Two joint drives of a robot's arm meet at right angles below the shoulder, and this link joins their outputs. Datum: the crossing of their axes, X forward, Z up.

- Roll drive: output face at X 34, facing forward. Its case and mount fill a radius of 39 mm behind that face, back to X −34.
- Twist drive: output face at Z −92, facing up.
- Both outputs: 18 mm pilot recess, six M4 on 30 mm, two 4 mm dowels.
- A 5 mm cable comes out of the roll drive's centre and goes into the twist drive's centre. It must lie protected.
- A cover behind is held by two M3 screws at Y ±13, Z −72, on a face at X −29.
- Covers limit the room to X 54 and Y ±45.
- Peak moment 65 N m, also across the link.
- 600 a year, alike for both arms.

The link has to go round the front of the roll drive and under it, so it is an L, milled from a 7075-T6 block 44 mm wide. It is symmetrical about its middle, so one part serves both arms.

The upright cheek is 8 mm thick. Flat, it would see 65,000 / (44 × 8² / 6) = 138 MPa when bent across. Two ribs, each 15 mm wide and up to 9 mm high, bring this down to about 41 MPa where they have their full height. They leave a 14 mm groove between them, and the cable lies there. A slot then leads it inward to the twist drive.

The foot is 12 mm thick where the twist drive is screwed on, and reaches back to X −29 for the cover's threads. Low spigots centre the link on both outputs. The roll drive's screws are countersunk, so that no heads stand up beside the cable.

The part in build123d (millimetres):

```python
"""Shoulder fork. From the roll drive's output to the twist drive's. The cable lies in a groove between the cheek's two ribs."""

import math
from dataclasses import dataclass
from build123d import *

SLIP = 0.04
LEAD = 0.5
DOWEL_PLAY = 0.08  # of a drive's two dowels, which clock a link or cap and catch an overload; the screws' friction carries the peak torque
CLEAR = {2: 2.4, 2.5: 2.9, 3: 3.4, 4: 4.5, 5: 5.5, 6: 6.6, 8: 9}
SUNK_HEAD = 2.24  # ISO 10642, times the thread
BALL_BEARINGS = {"6700": (10, 11.4, 15, 4), "6900": (10, 13.8, 22, 6), "6802": (15, 17.9, 24, 5), "6902": (15, 19.2, 28, 7)}  # bore, inner ring, outside, width


@dataclass(frozen=True)
class Drive:
    """A joint module about Z. Its output face is z = 0, and it lies below."""
    size: str
    d: float
    length: float
    nose: float  # pilot of the case
    step: float  # from the output face to the mounting face
    plate: float  # thickness of what it is screwed to
    mount: tuple  # bolt circle, count, thread
    pilot: float  # H7 recess in the output
    output: tuple  # bolt circle, count, thread
    dowel: tuple  # in the output: diameter, length, how far it stands out
    bearing: tuple = ()  # bore, outside, width
    seal: tuple = ()  # bore, outside
    gear: tuple = ()  # outside, length, pitch circles of sun and ring
    stages: int = 2  # all alike, in one ring gear
    flats: float = 11  # of the first sun's seat
    motor: tuple = ()  # outside, bore, length
    phases: tuple = (60, 180, 300)  # angles of the stator's three pins
    floor: float = 1.5  # of the cap

    ring = property(lambda s: s.gear[3])
    ratio = property(lambda s: round((1 + s.ring / s.gear[2]) ** s.stages, 2))
    gear_z = property(lambda s: -LIP - s.bearing[2])
    shield_z = property(lambda s: s.gear_z - s.gear[1])
    stator_z = property(lambda s: s.shield_z - SHIELD - 0.5)
    rotor_z = property(lambda s: s.stator_z - s.motor[2])
    board_z = property(lambda s: s.rotor_z - BOARD_GAP)
    joint_z = property(lambda s: s.board_z - BOARD)
    disc_z = property(lambda s: s.joint_z - ENCODER_RISE - ENCODER_DISC[1])
    tail_z = property(lambda s: s.disc_z - TAIL_GAP - BALL_BEARINGS["6700"][3])
    seat = property(lambda s: s.motor[0] + 3)
    clamp = property(lambda s: s.bearing[1] - 1)  # thread in the nose


SMALL = Drive("Small", 76, 68, 62, 10, 4, (69, 6, 3), 18, (30, 6, 4), (4, 12, 5), (40, 56, 8), (45, 51), (59, 21, 16, 53), 3, 11, (60, 38, 20))  # 32, 37 and 106 teeth of module 0.5
LIP, SHIELD, BOARD, BOARD_GAP = 5, 2.5, 1.6, 3.4
TAIL_GAP = 0.3
SPIGOT = 2
CABLE_HOLE = 12
ENCODER_DISC, ENCODER_RISE = (29, 2.1), 1.3  # diameter and thickness; from the board to the disc, 0.4 over its sensor
ARM_FACE, ARM_PLATE = SMALL.length / 2, 8  # output faces of shoulder roll and elbow
TWIST_FACE_Z = -92
FORK_BASE = 12
X, Y, Z = Vector(1, 0, 0), Vector(0, 1, 0), Vector(0, 0, 1)
WAYS = {"x": X, "y": Y, "z": Z}
CENTRE = ((0, 0),)


def spot(axis, level, u, v):
    """The point (u, v) of a sketch across that axis: (y, z), (x, z) or (x, y)."""
    return Vector({"x": (level, u, v), "y": (u, level, v), "z": (u, v, level)}[axis])


def across(axis, level):
    return {"x": Plane.YZ.offset(level), "y": Plane.XZ.offset(-level), "z": Plane.XY.offset(level)}[axis]


def polar(radius, angle, at=(0, 0)):
    return at[0] + radius * math.cos(math.radians(angle)), at[1] + radius * math.sin(math.radians(angle))


def circle_of(pattern, at=(0, 0), turn=0):
    """The spots of a bolt circle; the direction turn falls midway between two."""
    return [polar(pattern[0] / 2, turn + 360 * (k + 0.5) / pattern[1], at) for k in range(pattern[1])]


def grid(us, vs):
    return [(u, v) for u in us for v in vs]


def both(*values):
    return [way * value for value in values for way in (1, -1)]


def disc(d, at=(0, 0)):
    return Face(Wire.make_circle(d / 2, Plane((*at, 0))))


def outline(*corners):
    """A polygon through corners (u, v), rounded where a corner has a radius (u, v, r)."""
    points, runs = [Vector(*c[:2]) for c in corners], []
    for k, (corner, point) in enumerate(zip(corners, points)):
        a, b = (points[k - 1] - point).normalized(), (points[(k + 1) % len(points)] - point).normalized()
        r, half = corner[2] if len(corner) > 2 else 0, math.radians(a.get_angle(b)) / 2
        runs.append((point + a * (r / math.tan(half)), point + (a + b).normalized() * (r / math.sin(half) - r), point + b * (r / math.tan(half))) if r else (point,))
    return closed(runs)


def closed(runs):
    """The face within points and three-point arcs, joined by straight lines."""
    edges = []
    for run, following in zip(runs, runs[1:] + runs[:1]):
        if len(run) == 3:
            edges.append(Edge.make_three_point_arc(*run))
        if (run[-1] - following[0]).length > 1e-6:
            edges.append(Edge.make_line(run[-1], following[0]))
    return Face(Wire(edges))


def oblong(u0, u1, v0, v1, r=0):
    return outline((u0, v0, r), (u1, v0, r), (u1, v1, r), (u0, v1, r))


def pad(sketch, axis, start, end, mode=Mode.ADD):
    """Extrudes one sketch, or a list of them, along an axis from start to end."""
    faces = [across(axis, start) * face for face in (sketch if isinstance(sketch, list) else [sketch])]
    extrude(faces, amount=end - start, dir=WAYS[axis], mode=mode)


def pocket(sketch, axis, start, end):
    pad(sketch, axis, start, end, Mode.SUBTRACT)


def spun(*points, at=(0, 0, 0), way=Z):
    """The solid of revolution of a profile of (diameter, height)."""
    profile = Plane.XZ * outline(*[(p[0] / 2, *p[1:]) for p in points])
    return Plane(at, z_dir=way) * Solid.revolve(profile, 360, Axis.Z)


def bores(profile, axis, start, end, spots):
    """Cuts a profile of (diameter, depth) at each spot, from start toward end."""
    way = WAYS[axis] * math.copysign(1, end - start)
    add([spun((0, 0), *profile, (0, profile[-1][1]), at=spot(axis, start, *s), way=way) for s in spots], mode=Mode.SUBTRACT)


def drilled(d, axis, start, end, spots=CENTRE):
    bores([(d, 0), (d, abs(end - start))], axis, start, end, spots)


def seat(d, axis, start, end, spots=CENTRE, lead=LEAD):
    """A bore with a lead-in chamfer at its mouth."""
    bores([(d + 2 * lead, 0), (d, lead), (d, abs(end - start))], axis, start, end, spots)


def countersunk(thread, axis, start, end, spots):
    seat(CLEAR[thread], axis, start, end, spots, (SUNK_HEAD * thread - CLEAR[thread]) / 2)


def output_dowels(drive, at=(0, 0), turn=0):
    """Two, between the screws and to one side, so that a link fits one way only."""
    circle, count, _ = drive.output
    return [polar(circle / 2, turn + angle, at) for angle in both(360 / count)]


def output_face(drive, axis, face, back, at=(0, 0), turn=0, sunk=False, bore=CABLE_HOLE):
    """Spigot, cable hole, dowel and screw holes where a link, from face to back, lies on a drive's output."""
    out, d = math.copysign(1, face - back), drive.pilot - SLIP
    add(spun((0, 0), (d, 0), (d, SPIGOT - LEAD), (d - 2 * LEAD, SPIGOT), (0, SPIGOT), at=spot(axis, face, *at), way=WAYS[axis] * out))
    drilled(bore, axis, face + out * SPIGOT, back, [at])
    drilled(drive.dowel[0] + DOWEL_PLAY, axis, face, back, output_dowels(drive, at, turn))
    if sunk:
        countersunk(drive.output[2], axis, back, face, circle_of(drive.output, at, turn))
    else:
        drilled(CLEAR[drive.output[2]], axis, back, face, circle_of(drive.output, at, turn))


ARM_OUT = ARM_FACE + ARM_PLATE
FORK_REAR = -29
CABLE_GROOVE = 14
SHOULDER_SCREWS = grid(both(13), [-72])

top, crest = TWIST_FACE_Z + FORK_BASE, ARM_OUT + 9
with BuildPart() as fork:
    pad(outline((ARM_FACE, 0), (ARM_FACE, -45, 7), (21, -55, 7), (21, top, 4.2), (-21, top, 4.2), (-21, -67), (FORK_REAR, -67), (FORK_REAR, TWIST_FACE_Z), (32, TWIST_FACE_Z), (34, -78, 40),
                (crest, -38, 30), (crest, -14, 10), (ARM_OUT, 0)), "y", -22, 22)
    pad(disc(44), "x", ARM_FACE, ARM_OUT)
    pocket([disc(41), oblong(-CABLE_GROOVE / 2, CABLE_GROOVE / 2, -70, 0)], "x", ARM_OUT, crest)
    output_face(SMALL, "x", ARM_FACE, ARM_OUT, turn=90, sunk=True)
    output_face(SMALL, "z", TWIST_FACE_Z, top)
    pocket(oblong(-4.5, 4.5, -68, -47, 4.5), "x", 15, crest)
    drilled(3, "x", -21, FORK_REAR, SHOULDER_SCREWS)

result = fork.part
```
